A servo rotor turns at up to 5,000 rpm and must be balanced after it is magnetised. I want a piece at each end of its ring magnet that gives metal to remove, about 0.1 g mm of correction per end, and that also shuts the magnet in.

The magnet is 13 mm outside and 9 mm inside. It sits on a steel core, itself on a shaft seat of 5.96 mm diameter. At the front, a 7 mm shaft collar stands 2.0 mm from the end of magnet and core, and your piece locates them from it. At the rear the seat continues for the same 2.0 mm.

The whole rotor slides into a 13.5 mm bore, and nothing may touch there. The piece must not draw flux from the magnet's ends. We need 20,000 a year.

Brass C360 suits both demands: it is non-magnetic, so it doesn't short the magnet's ends, and it is dense, so small drillings correct a lot. A pit 1 mm wide and 1 mm deep removes 0.79 mm³ x 8.5 mg = 6.7 mg. At 5 mm radius that is 0.033 g mm, so three pits give the 0.1 g mm asked for.

The ring is 2.0 mm thick and fills the space between collar and core. Its outside is 12.6 mm, slightly smaller than the magnet, so it covers most of the magnet's end and stays 0.45 mm clear of the bore all round.

The 6.0 mm bore leaves 0.04 mm on the diameter for retaining compound on the seat. It is a simple turned ring with a reamed bore. Chamfers of 0.3 mm inside and 0.2 mm outside help it onto the shaft and into the stator.

The model, in CadQuery:

```python
"""Balance ring. Shuts in the magnet, and gives stock for balancing"""

import cadquery as cq

LEAD_IN, EDGE = 0.3, 0.2
CORE_SEAT_D = 6
BALANCE_D, BALANCE_T = 12.6, 2

ring = (
    cq.Workplane("XY")
    .circle(BALANCE_D / 2)
    .extrude(BALANCE_T)
    .faces("<Z or >Z")
    .edges()
    .chamfer(EDGE)
    .cut(cq.Workplane("XY").circle(CORE_SEAT_D / 2).extrude(BALANCE_T))
)

result = ring.edges(cq.selectors.RadiusNthSelector(0)).chamfer(LEAD_IN)
```
